A steel link hangs on the inner end of a brace's knee pivot, next to the child's knee. We need the piece that keeps the link from walking off.

Measure from the pivot's end face, which is about 7.4 mm across and has an M4 thread in its centre. The link's bush has a 15 mm flange that ends 0.4 mm short of that face, and this play must remain. The link's own round end is 27 mm across. An M4 hexagon bolt with a 9 mm washer holds your piece; together they stand 3.6 mm proud of it. The brace's outer side lies 11 mm inward from the pivot's end, and nothing may reach it.

The piece carries no knee torque, only light loads along the axis. Sweat and clothing touch it. Twenty a year.

A plain disc does this job. I turn it from 6061 bar, drill it and part it off, then face the parted side in soft jaws.

It is 27 mm across, so it covers the bush's flange and the link's whole round end. At 3 mm thick it ends, with washer and bolt head, 6.6 mm from the pivot's end, which leaves more than 4 mm to the brace's side. The face toward the pivot is flat: it clamps on the pivot's end and not on the flange, so the 0.4 mm of play stays. The 4.5 mm hole clears the bolt. The rim that faces the knee has a 0.8 mm chamfer, because clothing brushes over it.

The part in FreeCAD (millimetres):

```python
"""Retainer."""

import FreeCAD as App
import Part
from FreeCAD import Vector

CLEAR = {2.5: 2.9, 3: 3.4, 4: 4.5, 5: 5.5}
RETAINER_D, RETAINER_T, RETAINER_EDGE = 27, 3, 0.8

retainer = Part.makeCylinder(RETAINER_D / 2, RETAINER_T, Vector(0, 0, -RETAINER_T))
low_edge = [e for e in retainer.Edges if abs(e.CenterOfMass.z + RETAINER_T) < 0.01]
retainer = retainer.makeChamfer(RETAINER_EDGE, low_edge)
bore = Part.makeCylinder(CLEAR[4] / 2, RETAINER_T + 2, Vector(0, 0, -RETAINER_T - 1))
retainer = retainer.cut(bore)

result = retainer
Part.show(result)
```
